A chain rises through a slot in the top of a steel beam to a gearmotor's sprocket, and needs a cover over its top and both sides that keeps hands and dropped tools out. The sprocket's axis is 112 mm above the beam and may go up to 117 mm as the chain is tensioned; with its chain it has a radius of 46 mm. At the beam the two strands are about 103 mm apart over their outsides. Along the shaft, the gearbox face is 58 mm from the chain's middle, and the other side is free. Flat end plates will be made to suit the cover. Forty a year, indoors.

Only the chain's sweep and a hand's touch matter here, so thin sheet is enough. I take 1.5 mm DC01, cut as a strip 75 mm wide and formed into an upside-down U.

It is 175 mm high outside. With the sprocket at its highest, the chain reaches 117 + 46 = 163 mm, and the inside of the top is at 173.5 mm, so about 10 mm remain. The width of 140 mm leaves about 17 mm beside each strand at the beam. The strip's edge stays clear of the gearbox face.

The shoulders are rolled to an inside radius of 20 mm, which leaves no sharp corner at the top of the machine. The band has no holes or flanges of its own: the end plates are welded inside its edges and stiffen it, and one of them can take the screws.

The part in FreeCAD (millimetres):

```python
"""Guard band.

y = 0 is the top of the beam, and y points up. z runs along the shaft towards the gearbox; the chain's middle is at z = 34.
GUARD_X gives the band's two edges as counted from the machine's middle; only their distance, the strip's width, is used here.
"""

import math

import FreeCAD as App
import Part
from FreeCAD import Vector

SHEET = 1.5
GUARD_X, GUARD_W, GUARD_H, GUARD_R = (-1052, -977), 140, 175, 20


def face_of_fold(x, y, radius):
    """Edges of one face of the folded sheet, from (x, 0) over the top at y to (-x, 0)."""
    k = radius * (1 - math.sqrt(0.5))
    return [
        Part.LineSegment(Vector(x, 0, 0), Vector(x, y - radius, 0)).toShape(),
        Part.Arc(Vector(x, y - radius, 0), Vector(x - k, y - k, 0), Vector(x - radius, y, 0)).toShape(),
        Part.LineSegment(Vector(x - radius, y, 0), Vector(-x + radius, y, 0)).toShape(),
        Part.Arc(Vector(-x + radius, y, 0), Vector(-x + k, y - k, 0), Vector(-x, y - radius, 0)).toShape(),
        Part.LineSegment(Vector(-x, y - radius, 0), Vector(-x, 0, 0)).toShape(),
    ]


outer = GUARD_W / 2
inner = outer - SHEET
near = face_of_fold(outer, GUARD_H, GUARD_R + SHEET)
far = face_of_fold(inner, GUARD_H - SHEET, GUARD_R)
left_end = Part.LineSegment(Vector(-outer, 0, 0), Vector(-inner, 0, 0)).toShape()
right_end = Part.LineSegment(Vector(inner, 0, 0), Vector(outer, 0, 0)).toShape()

profile = Part.Face(Part.Wire(near + [left_end] + far[::-1] + [right_end]))
band = profile.extrude(Vector(0, 0, GUARD_X[1] - GUARD_X[0]))

result = band
Part.show(result)
```
